The lid of a small cargo box needs a handle. Crews lift the lid with it, and they will also pick up the full box that way: 80 N.

Datum is the middle of the lid's top, with x along the box. A finger well is sunk there, 58 mm along x, 44 mm wide and 11 mm deep. Two M3 screws come through the lid at x = ±40.1 mm. Four stacking studs, 11 mm across and 10 mm high, stand at (±42, ±19) mm. Low ribs on the centreline start at x = ±49 mm.

With the box hanging under its drone, a bolt's end is 47 mm above the lid, so stay below 35 mm. Boxes live outdoors and get thrown into vans: no sharp corners at the ends, please. We make 1,000 a year.

At this volume a bent strip beats a moulded handle, since it needs no tool of its own. It is laser cut from 2 mm 5052-H32, which bends at a 2 mm inside radius and stands weather.

The strip is 14 mm wide, which clears the studs by 6.5 mm on each side. Four bends raise its middle, so that the underside is 13 mm above the lid. With the well that gives 24 mm for fingers, while the handle's top is only 15 mm high. The sides slope at 55 degrees.

Stacking needs taller studs. The handle's top is 5 mm above studs of 10 mm, so a second box would rest on the strip and rock. A strip lowered to 10 mm would leave only 19 mm for fingers. The lid's designer is therefore asked to raise the studs from 10 to 18 mm, and the handle is drawn to suit: 3 mm stay free over it. Until the studs have grown, the handle spoils the stacking, so no lids or handles should be made before that.

The feet are flat, with 3.3 mm holes at ±40.1 mm, and end at 45.1 mm, short of the ribs. Their corners are rounded to 3 mm.

With 80 N spread over the 44 mm grip, and no help from the clamped feet, the middle bends with 40 x 29.1 = 1,164 N mm. That is 125 MPa, below the sheet's yield of about 160 MPa.

The model, in CadQuery:

```python
"""Lid handle."""

import math
import cadquery as cq

M3_HOLE = 3.3
HANDLE_W, HANDLE_T, HANDLE_H, HANDLE_TOP, HANDLE_FOOT, HANDLE_SLOPE, HANDLE_BEND = 14, 2, 13, 44, 14, 55, 2
HANDLE_RUN = HANDLE_H / math.tan(math.radians(HANDLE_SLOPE))
HANDLE_HOLE = HANDLE_TOP / 2 + HANDLE_RUN + HANDLE_FOOT - 5
SIDES = (1, -1)

knee = HANDLE_TOP / 2 + HANDLE_RUN
miter = HANDLE_T / 2 * math.tan(math.radians(HANDLE_SLOPE / 2))
upper = [(knee + HANDLE_FOOT, HANDLE_T), (knee + miter, HANDLE_T), (HANDLE_TOP / 2 + miter, HANDLE_T + HANDLE_H)]
lower = [(knee + HANDLE_FOOT, 0), (knee - miter, 0), (HANDLE_TOP / 2 - miter, HANDLE_H)]
profile = [
    *upper,
    *[(-x, z) for x, z in reversed(upper)],
    *[(-x, z) for x, z in lower],
    *reversed(lower),
]

handle = cq.Workplane("XZ").polyline(profile).close().extrude(HANDLE_W / 2, both=True)
# inside of the bends, then outside
handle = (
    handle.edges("|Y exc (<Z or >Z)")
    .filter(lambda e: abs(e.Center().x) < knee + 1)
    .fillet(HANDLE_BEND)
)
handle = (
    handle.edges("|Y and (<Z or >Z)")
    .filter(lambda e: abs(e.Center().x) < knee + 1)
    .fillet(HANDLE_BEND + HANDLE_T)
)
handle = (
    handle.edges("|Z")
    .fillet(3)
    .copyWorkplane(cq.Workplane("XY", origin=(0, 0, HANDLE_T)))
    .pushPoints([(s * HANDLE_HOLE, 0) for s in SIDES])
    .hole(M3_HOLE)
)

result = handle
```
